A sliding frame carries panels into a welding machine. It needs its two short sides; there are two frames per machine, so 48 pieces a year.

The long sides are steel tubes, 40 mm wide, 100 high, 4 mm wall, with centrelines 1140 mm apart and ends cut at 45 degrees. The finished frame is 1180 mm across. Under each short side, centred 500 mm to either side of its middle, is a guide pad 170 mm long and 80 wide, welded on and milled flat afterwards. Each pad is screwed to a guide carriage centred under it, whose seat is 58 mm long.

Frame and load weigh 305 kg, about 750 N at each corner. The panels lie on two rails, 275 mm to either side of the frame's middle, on brackets that reach inward from the long sides. The frame must stay square while a screw pushes the middle of one long side. Spatter and dust must not collect inside the tubes.

The long sides end in mitres, so the short side takes the same section, 40 x 100 x 4 mm S235 tube, and the same 45 degree cut. The joint then closes both tubes without caps, and a seam runs right round the section, which keeps the frame square.

Length is 1140 mm on the centreline, 1180 on the outer side and 1100 on the inner.

The corner load hardly bends it. The carriage under each pad is centred at 500 mm and the long side's centreline is at 570, so the long side's own weight has a lever of 70 mm. What lies on the rails, at 275 mm, bends the tube the other way, with a lever of 225 mm. Even if all 750 N acted there, it would make 169 N m. On a section modulus of about 23 cm³ that is 7 N/mm², and the tube would sag about 0.09 mm between the carriages. The 4 mm wall takes the pad's welds and the milling after them.

Two saw cuts make the part. It has no holes, because everything attached to it is welded.

The model, in FreeCAD:

```python
"""Fixture end tube. z runs along it from its middle, y is up, and +x is the frame's outer side."""

import FreeCAD as App
import Part
from FreeCAD import Vector

FIXTURE_L = 1180
FIXTURE_TUBE = (40, 100, 4)
section = FIXTURE_TUBE
length = FIXTURE_L - FIXTURE_TUBE[0]

w, h, wall = section
half = length / 2 + w


def rounded_bar(width, height, radius):
    """A bar along z, centred on the origin, with its long edges rounded."""
    bar = Part.makeBox(width, height, 2 * half, Vector(-width / 2, -height / 2, -half))
    long_edges = [e for e in bar.Edges if abs(e.Length - 2 * half) < 1e-6]
    return bar.makeFillet(radius, long_edges)


tube = rounded_bar(w, h, 2 * wall).cut(rounded_bar(w - 2 * wall, h - 2 * wall, wall))

# 45 degree mitres, longest on the outer side
outline = Part.makePolygon([
    Vector(-w, -h, -(length / 2 - w)),
    Vector(w, -h, -(length / 2 + w)),
    Vector(w, -h, length / 2 + w),
    Vector(-w, -h, length / 2 - w),
    Vector(-w, -h, -(length / 2 - w)),
])
mitres = Part.Face(outline).extrude(Vector(0, 2 * h, 0))

result = tube.common(mitres)
Part.show(result)
```
